This part closes the underside of a servo and holds up its circuit board. Take the middle of the outer underside as datum, x lengthwise, z up.

The metal case above starts at z = 3.4: 40 × 20 mm, corners R1. Its lower edge has a rebate 29.2 × 18, 1.2 deep, and the cavity is 37.6 long. The cap must locate in it and go on one way only; a bead on the case's end wall at x = -18.8, y = 3 is there for that.

Four 2 mm screws with heads 3.5 × 1.3 enter from below at (±17.5, ±7.5); the heads may not stand out. The board is 15.8 wide between x = ±14.3, with an 8.6 wide tongue to x = -17.4, its underside at z = 2.8, with pins down to z = 2.2 and a 27 × 13 × 0.5 foam pad beneath. Over the board, the motor ends in a round board of its own, 16.4 across, centred at x = 8.05, y = 0, with its underside at z = 4.1. At the -x end a rubber grommet needs an opening 6 wide and 2.6 high in a 1.2 wall, with 8 × 1.2 of room behind it. We build 10,000 a year.

Lips, ledges, notch and screw seats all face up or down, so one injection moulding in PA6-GF30 makes them with a plain two-part mould.

The floor is 1 mm, which leaves 0.7 between the foam pad and the motor's pins. Four small ledges rise to z = 2.8 and carry the board near its edges. The corners stay solid as blocks: the screw seats lie at z = 2, so the 1.3 heads end at z = 0.7, just inside the corners, which are relieved to z = 0.6. Above the heads, 1.4 of plastic takes the clamping.

Two side lips, 25 long and 0.6 thick, enter the rebate with 0.05 a side. They rise to z = 4.4, past the underside of the motor's end board, so they have to stand clear of its edge: 16.7 apart, they clear it by 0.15 a side. Lips 0.8 thick would stand 16.3 apart, and each would run 0.05 into that board. A third lip stands only at the +x end. Turned round, it lands on the case's bead and the cap can't close. The grommet's notch is open at the top, so the cap slides over the grommet and squeezes it against the metal case. Outer walls have 0.6° of draft.

The model, in FreeCAD:

```python
"""Bottom cap."""

import math
import FreeCAD as App
import Part
from FreeCAD import Vector

CASE_L, CASE_W, CASE_R, WALL = 40, 20, 1, 1.2
ROOM_L = CASE_L - 2 * WALL
CAP_H = 3.4
DRAFT = 0.6
SLIP = 0.05
CORNER_X, CORNER_Y = 17.5, 7.5  # case screws
CASE_SCREW_HOLE = 2.2
ROOT_R = 0.25
REBATE_W = 18
RELIEF, RELIEF_DEPTH, SOLE_R = 4.8, 0.6, 0.5
CAP_FLOOR, SCREW_SEAT_Z, SCREW_SEAT_D, CAP_BLOCK = 1, 2, 3.7, 5.4
LIP_T, LIP_H, LIP_L, END_LIP_L = 0.6, 1, 25, 8.8  # thin enough to pass the motor's end board
LEDGE_X, LEDGE_L, LEDGE_W = 12.6, 2.4, 1.2
BOARD_Z = 2.8
GROMMET_W = 6
GROMMET_H = 2.6
GROMMET_RIM = 0.8
CORNERS = [(a * CORNER_X, b * CORNER_Y) for a in (-1, 1) for b in (-1, 1)]


def taper(height, angle=DRAFT):
    return abs(height) * math.tan(math.radians(angle))


def bottom_edges(part):
    bottom = min(v.Z for v in part.Vertexes)
    return [e for e in part.Edges if e.CenterOfMass.z < bottom + 0.01]


def box(length, width, height, x=0, y=0, z=0):
    """Box centred on x, y that stands on z."""
    return Part.makeBox(length, width, height, Vector(x - length / 2, y - width / 2, z))


def rounded_rectangle(length, width, radius, x=0, y=0, z=0):
    arcs = []
    for a, b, start in ((1, 1, 0), (-1, 1, 90), (-1, -1, 180), (1, -1, 270)):
        centre = Vector(x + a * (length / 2 - radius), y + b * (width / 2 - radius), z)
        arcs.append(Part.makeCircle(radius, centre, Vector(0, 0, 1), start, start + 90))
    edges = []
    for arc, following in zip(arcs, arcs[1:] + arcs[:1]):
        edges += [arc, Part.makeLine(arc.Vertexes[-1].Point, following.Vertexes[0].Point)]
    return Part.Wire(edges)


def corner_blocks(size, z, height):
    """Blocks at the corners of the case, rounded about the case screws."""
    blocks = []
    for a in (-1, 1):
        for b in (-1, 1):
            outline = rounded_rectangle(2 * size, 2 * size, size - CASE_L / 2 + CORNER_X,
                                        a * CASE_L / 2, b * CASE_W / 2, z)
            blocks.append(Part.Face(outline).extrude(Vector(0, 0, height)))
    return blocks


def cap_sole():
    """It leaves a relief at each corner, and its edges along the sides and ends are rounded."""
    inset = taper(CAP_H - RELIEF_DEPTH)
    sole = box(CASE_L - 2 * inset, CASE_W - 2 * inset, RELIEF_DEPTH + SOLE_R)
    sole = sole.makeFillet(SOLE_R, bottom_edges(sole))
    return sole.cut(corner_blocks(RELIEF, 0, CAP_H))


inner_l, inner_w = ROOM_L - 4 * SLIP - 2 * LIP_T, REBATE_W - 2 * SLIP - 2 * LIP_T
inset = taper(CAP_H - RELIEF_DEPTH)
cap = Part.makeLoft([
    rounded_rectangle(CASE_L - 2 * inset, CASE_W - 2 * inset, CASE_R - inset, z=RELIEF_DEPTH),
    rounded_rectangle(CASE_L, CASE_W, CASE_R, z=CAP_H),
], True, True)
cap = cap.makeFillet(0.4, bottom_edges(cap))
cap = cap.fuse(cap_sole()).removeSplitter()

# lips that enter the middle case
lips = [box(LIP_L, LIP_T, LIP_H, 0, b * (inner_w + LIP_T) / 2, CAP_H) for b in (-1, 1)]
lips.append(box(LIP_T, END_LIP_L, LIP_H, (inner_l + LIP_T) / 2, 0, CAP_H))
cap = cap.fuse(lips).removeSplitter()
cap = cap.makeChamfer(0.2, [e for e in cap.Edges if e.CenterOfMass.z > CAP_H + LIP_H - 0.01])

# tray between the corner blocks
tray = box(inner_l, inner_w, CAP_H - CAP_FLOOR, z=CAP_FLOOR)
tray = tray.cut(corner_blocks(CAP_BLOCK, CAP_FLOOR, CAP_H - CAP_FLOOR))
tray = tray.makeFillet(ROOT_R, bottom_edges(tray))
cap = cap.cut(tray).removeSplitter()

# notch for the grommet, and room for its inner rim
notch = box(2 * WALL, GROMMET_W, GROMMET_H, -CASE_L / 2, 0, CAP_H - GROMMET_H)
rim = box(WALL, GROMMET_W + 2 * GROMMET_RIM + 0.4, GROMMET_H,
          -ROOM_L / 2 + WALL / 2, 0, CAP_H - GROMMET_H)
cap = cap.cut(notch.fuse(rim).removeSplitter()).removeSplitter()

# ledges under the board
ledges = [box(LEDGE_L, LEDGE_W, BOARD_Z - CAP_FLOOR, a * LEDGE_X, b * (inner_w - LEDGE_W) / 2, CAP_FLOOR)
          for a in (-1, 1) for b in (-1, 1)]
cap = cap.fuse(ledges).removeSplitter()

# sunk seats of the case screws
for x, y in CORNERS:
    cap = cap.cut(Part.makeCylinder(SCREW_SEAT_D / 2, SCREW_SEAT_Z, Vector(x, y, 0)))
    cap = cap.cut(Part.makeCylinder(CASE_SCREW_HOLE / 2, CAP_H, Vector(x, y, 0)))

result = cap.removeSplitter()
Part.show(result)
```
